As a robot slides a tool out of its holder, this lever turns on a fixed 3 mm pin and locks the tool; sliding back must unlock it, and a finger must be able to do the same. Taking the pivot as origin, a round knob of 3 mm radius on the holder passes from (10.2, 6.75) along -X, with a notch of equal radius centred at (5.3, 10.2) when parked, and a 3 mm roller pin at (0, -6.3) must be driven 3.7 mm along -Y, the last 0.7 mm against a spring that reaches 76 N, held there without the knob, and drawn back even if jammed. The room is 4.4 mm high and 13.8 mm in radius about (-0.4, -0.4), less what the parked holder fills beyond y = 7 on the -X side of the pivot, the knob may push with 100 N, the joint is greased, and 800 are needed each year.

The knob is a single rack tooth, so the lever gets two teeth, 84° apart, with a hollow of 3.4 mm radius between them for the 3 mm knob. The teeth are 3.8 mm wide. 100 N on a full 10.5 mm arm is 1,050 N mm on 10.1 mm³, or 104 MPa.

A closed cam slot, 3.2 mm wide, moves the pin both ways: the inner flank drives it in and the outer flank draws it back. Most of the lift comes early, while the spring is idle. The pin crosses a crest at 96° and falls 0.2 mm to the slot's end at 110°, so the spring itself keeps the lever locked. A hollow at 82° catches a lever that is knocked back.

Locked, one tooth points out along +Y, where a finger can push the lever back. Unlocked, a flat heel 6.4 mm from the pivot faces that way. The rim leaves 1.3 mm of metal outside the slot.

Pin and knob wear the flanks, so I mill it from 42CrMo4, harden it to 50 HRC and grind the bore. At 4.2 mm it turns freely in its room.

The part in build123d (millimetres):

```python
"""Lever."""

from math import cos, radians, sin
from build123d import *

LEAD_IN = 0.3
KNOB_Y = 32.75
PIVOT_Y = 26
LEVER_T = 4.2
TOOTH_AT, TOOTH_W, TOOTH_ANGLES = 10.5, 3.8, (65, -19)
ROOT_R = 3.4
HEEL = 6.4
LEVER_SWING = 110  # the slot's ends are the stops; the holder's knob lets go at 105
CAM_BASE, CAM_SLOT_W = 6.3, 3.2
CAM_LAW = {0: 0, 12: 1.2, 24: 2.3, 36: 2.98, 48: 3.37, 60: 3.67, 71: 3.83, 82: 3.66, 96: 3.9, 103: 3.85, LEVER_SWING: 3.7}
CAM_R, CAM_THROW, CAM_ANGLE = 10.4, 3.2, 190  # the rim round the slot
PIN_D, PIN_BORE = 3, 3.05  # both pins are 3 mm; the fixed one has play in the lever's bore
MILL_R = 2.2
OUTWARD = (Align.MIN, Align.CENTER)


def polar(radius, angle, centre=(0, 0)):
    return (centre[0] + radius * cos(radians(angle)), centre[1] + radius * sin(radians(angle)))


def edges_at(builder, z):
    return builder.edges().filter_by(Plane.XY).filter_by_position(Axis.Z, z - 0.001, z + 0.001)


def lever_outline():
    with BuildSketch() as lever:
        with Locations(polar(CAM_THROW, CAM_ANGLE)):
            Circle(CAM_R)
        for angle in (90, sum(TOOTH_ANGLES) / 2):
            with PolarLocations(HEEL, 1, angle):
                Rectangle(CAM_R, 4 * CAM_R, align=OUTWARD, mode=Mode.SUBTRACT)
        for angle in TOOTH_ANGLES:
            with PolarLocations(TOOTH_AT / 2, 1, angle):
                SlotCenterToCenter(TOOTH_AT, TOOTH_W)
        with Locations(polar(KNOB_Y - PIVOT_Y, sum(TOOTH_ANGLES) / 2)):
            Circle(ROOT_R, mode=Mode.SUBTRACT)
        fillet(lever.vertices().filter_by(lambda v: v.X < -CAM_R or Vector(v).length < CAM_R), MILL_R)
    return lever.sketch


def cam_slot_outline():
    """Springs keep the roller pin on the inner flank; the outer flank draws a jammed pin back."""
    play = (CAM_SLOT_W - PIN_D) / 2
    with BuildSketch() as slot:
        with BuildLine(mode=Mode.PRIVATE):
            track = Spline(*(polar(CAM_BASE + lift + play, -90 - angle) for angle, lift in CAM_LAW.items()))
        SlotArc(track, CAM_SLOT_W)
    return slot.sketch


with BuildPart() as lever:
    extrude(lever_outline(), amount=LEVER_T / 2, both=True)
    Hole(PIN_BORE / 2)
    chamfer(edges_at(lever, LEVER_T / 2) + edges_at(lever, -LEVER_T / 2), LEAD_IN)
    extrude(cam_slot_outline(), amount=LEVER_T, both=True, mode=Mode.SUBTRACT)

result = lever.part
```
